This part joins a hoist's brake disc to its motor shaft, and also passes the 200 N (at most 260 N) of a clutch spring from a nut to a 6202 bearing. From the bearing's outer face: the disc, with a hexagonal hole 22.2 mm across flats, lies at 11.5 to 14.5 mm, an armature with a 25.5 mm bore at 16 to 21, the lip of a 20 mm shaft seal near 32, and the nut at 40.5. The shaft is 12 mm with a 4 mm key, 14 mm long and centred at 15.5; its 15 mm journal ends 1 mm inside the bearing. As the clutch wears, bearing and hub shift up to 4 mm along the shaft, away from the nut's end, while disc, armature and seal stay. Brake torque is 3 N m, and 2,000 are made a year.

Everything here follows from the 4 mm of travel. The hexagon, 22 mm across flats, runs from 7.5 to 18.5 mm, so after 4 mm of shift its end is just level with the disc's outer face. Its corners are turned down to 24.5 mm; full ones would measure 25.4 and almost touch the armature's bore. At the bearing's end a recess 16.5 mm wide and 4 deep passes over the shaft's journal, which by then stands 3 mm proud.

The rest is 20 mm round, to suit the seal, and long enough for its lip at both ends of the travel. That track is hardened and ground, with an undercut at the shoulder for the wheel.

At 3 N m the key takes 500 N. On 10 mm of straight flank and 1.5 mm of height that is 33 N/mm², easy for C45. The hub is turned and reamed, the hexagon milled and the keyway broached right through.

CAD program (OpenSCAD, mm):

```openscad
// Brake hub.

$fn = 96;
eps = 0.01;

STACK_Y = -49;
STACK_L = 76;
CLUTCH_L = 14;
CLUTCH_LINING_T = 2;
CLUTCH_TAKE_UP = 4;
SLEEVE_RIM = 5;
SLEEVE_Y = STACK_Y + SLEEVE_RIM;
SLEEVE_L = STACK_L + 2 * SLEEVE_RIM;
CLUTCH_END = SLEEVE_Y - SLEEVE_L - CLUTCH_LINING_T - CLUTCH_L;
SUPPORT_RING = [21, 15, 1.5];  // DIN 988, at each end of the clutch
SHIELD_BEARING_Y = CLUTCH_END - SUPPORT_RING[2];
BRAKE_Y = -166;
BRAKE_HEX = 22;
BRAKE_SEAL = [20, 30];
CLUTCH_NUT_Y = -199;

KEY = [4, 2.5, 1.8];  // DIN 6885 for the 12 mm shaft: width, depth in shaft and hub

HUB_Y = SHIELD_BEARING_Y - 11;
HUB_D = BRAKE_SEAL[0];
HUB_HEX_L = 11;
HUB_CORNERS = 24.5;
HUB_RECESS = [16.5, CLUTCH_TAKE_UP];  // passes over the end of the shaft's journal as the clutch is taken up

HUB_L = HUB_Y - CLUTCH_NUT_Y;
HEX_START = HUB_Y - BRAKE_Y;
HEX_END = HEX_START + HUB_HEX_L;

bore = 12;
edge = 0.5;
mouth = 0.4;
relief_depth = 0.2;
relief_r = 0.4;

// Turned blank, with both ends chamfered and an undercut DIN 509 E behind the hexagon
module blank() {
    r = HUB_D / 2;
    root = r - relief_depth;
    rotate_extrude()
        polygon(concat(
            [
                [bore / 2, 0],
                [r - edge, 0],
                [r, edge],
                [r, HEX_START],
                [HUB_CORNERS / 2, HEX_START],
                [HUB_CORNERS / 2, HEX_END]
            ],
            [for (a = [270 : -7.5 : 180])
                [root + relief_r + relief_r * cos(a), HEX_END + relief_r + relief_r * sin(a)]],
            [
                [root, HEX_END + 1.2],
                [r, HEX_END + 2],
                [r, HUB_L - edge],
                [r - edge, HUB_L],
                [bore / 2 + mouth, HUB_L],
                [bore / 2, HUB_L - mouth]
            ]
        ));
}

module hexagon(flats, z) {
    translate([0, 0, z[0]])
        cylinder(d = flats / cos(30), h = z[1] - z[0], $fn = 6);
}

module keyway(d, z) {
    width = KEY[0] + 0.02;
    translate([0, -width / 2, z[0]])
        cube([d / 2 + KEY[2], width, z[1] - z[0]]);
}

difference() {
    intersection() {
        blank();
        hexagon(BRAKE_HEX, [-1, HUB_L + 1]);
    }
    translate([0, 0, -eps])
        cylinder(d = HUB_RECESS[0], h = HUB_RECESS[1] + eps);
    keyway(bore, [-eps, HUB_L + eps]);
}
```
